A 60 mm hose line leaves a reel between two level guide rollers. At each end of the rollers, one of these parts holds both spindles.

Datum: y = 0 at the front face of the frame post, positive to the front; z = 0 at the top of the lower of two steel tabs.

- The tabs are level, 206 mm apart, and reach to y = 65. The part is welded between them.
- Spindle axes: y = 35, z = 46 and z = 160. The spindles are 16 mm thick with M10 threads in their ends.
- The rollers' 50 mm end collars run 0.5 mm from the part and need its face behind them.
- An upright roller turns directly behind; its surface comes forward to y = 0.
- Worst load: 3 kN on one spindle, in the part's plane.
- Rain and sludge. Make 80 a year.

All the work is in one plane: two holes at a fixed spacing, and a flat face for the collars. A laser-cut strip of 6 mm S235 gives both without further machining. Bare, it would rust in rain and sludge, so it is painted with the frame after welding.

It is 206 mm long, to fit between the tabs, and 55 mm wide, from y = 6 to y = 61. The width comes from its neighbours. The 50 mm collars span y = 10 to 60, so the plate covers them fully. At the back it stays 6 mm clear of the upright roller. At the front the tabs stand 4 mm proud, which leaves a ledge for the weld.

The spindle holes are 11 mm, clearance for M10 screws that pull each spindle's end tight against the plate.

With 3 kN on one spindle, the strip bends as a beam between the tabs: 3,000 × 46 × 160 / 206 = 107 N·m. On a section modulus of about 3,000 mm³ at the hole that is 36 MPa.

The model, in OpenSCAD:

```openscad
// Fairlead cheek, drawn flat: x runs to the back, so it is the brief's y with its sign turned; y is the brief's z, and z the thickness.

$fn = 96;

FAIRLEAD_Y = -35;
FAIRLEAD_Z = [1151, 1265];
FAIRLEAD_T = 6;
FAIRLEAD_TABS = [1105, 1311];
TAB_Y = -65;
CLEAR_10 = 11;

// Round holes in the open sketch.
module holes(d, points) {
    for (p = points)
        translate(p) circle(d = d);
}

// A rectangle between two corners in the open sketch.
module panel(x0, y0, x1, y1) {
    translate([x0, y0]) square([x1 - x0, y1 - y0]);
}

module cheek() {
    linear_extrude(FAIRLEAD_T)
        difference() {
            panel(TAB_Y + 4, 0, -6, FAIRLEAD_TABS[1] - FAIRLEAD_TABS[0]);
            holes(CLEAR_10, [for (z = FAIRLEAD_Z) [FAIRLEAD_Y, z - FAIRLEAD_TABS[0]]]);
        }
}

cheek();
```
